To grip a film roll from inside, a wrapper squeezes a rubber ring until it swells against the roll's 76 mm core. Your part does the squeezing from below.

Zero is the ring's lower face when squeezed. The ring is 60 mm inside and 75 mm outside when free. An M8 draw rod on the axis pulls your part up with 800 N, by a 13 mm nut underneath, and lets it down 3 mm to free the roll. Above, the ring sits on a steel mandrel with a 20 mm bore. That bore opens at +3 mm and is blocked from +15 mm. It is there to keep your part central, also when let down.

At each roll change the whole stack is lowered by hand into a new card core, and must not catch on its edge. Output is 1,000 a year.

The ring needs a flat face right out to its edge, but the part must pass a 76 mm core. I make the upper face 75 mm across, which leaves 0.5 mm all round. Below a 2 mm rim the edge tapers to 65 mm at the underside. That cone leads the stack into a new core, even when it is lowered a little off centre.

On top stands a spigot of 19.7 mm, 10 mm long. Squeezed, it sits 7 mm deep in the mandrel's bore and stays 5 mm short of the end; let down, 3 mm are still guided below its chamfer. A 9 mm hole clears the draw rod.

The disc is 10 mm thick. On the ring's 1,590 mm2 the 800 N press with 0.5 MPa, and bending over the nut stays below about 20 MPa. Aluminium 6061 is therefore strong enough, cuts fast, and keeps down the weight that is lifted at each change. It is turned from bar and needs no coating in a dry hall.

The model, in OpenSCAD:

```openscad
// Pressure disc. The draw rod pulls it up with 800 N, as set by its nut. The rubber ring then swells against the core with 0.3 MPa, and holds 40 N m; opened, it is 1 smaller than the core.

$fn = 96;

CLEAR_8 = 9;  // M8 clearance hole, ISO 273
CAP_BORE = 20;
RING_FREE = [75, 30];
DISC_H = 10;
DISC_SPIGOT = 10;

// Revolves a closed profile of [diameter, z] about the z axis.
module turned(profile) {
    rotate_extrude()
        polygon([for (p = profile) [p[0] / 2, p[1]]]);
}

// Profile points of a chamfered shaft end.
function shaft_end(d, z, lead) = [[d, z - lead], [d - 2 * lead, z]];

turned(concat(
    [
        [CLEAR_8, -DISC_H],
        [RING_FREE[0] - DISC_H, -DISC_H],
        [RING_FREE[0], -2],
        [RING_FREE[0], 0],
        [CAP_BORE - 0.3, 0]
    ],
    shaft_end(CAP_BORE - 0.3, DISC_SPIGOT, lead = 1),
    [[CLEAR_8, DISC_SPIGOT]]
));
```
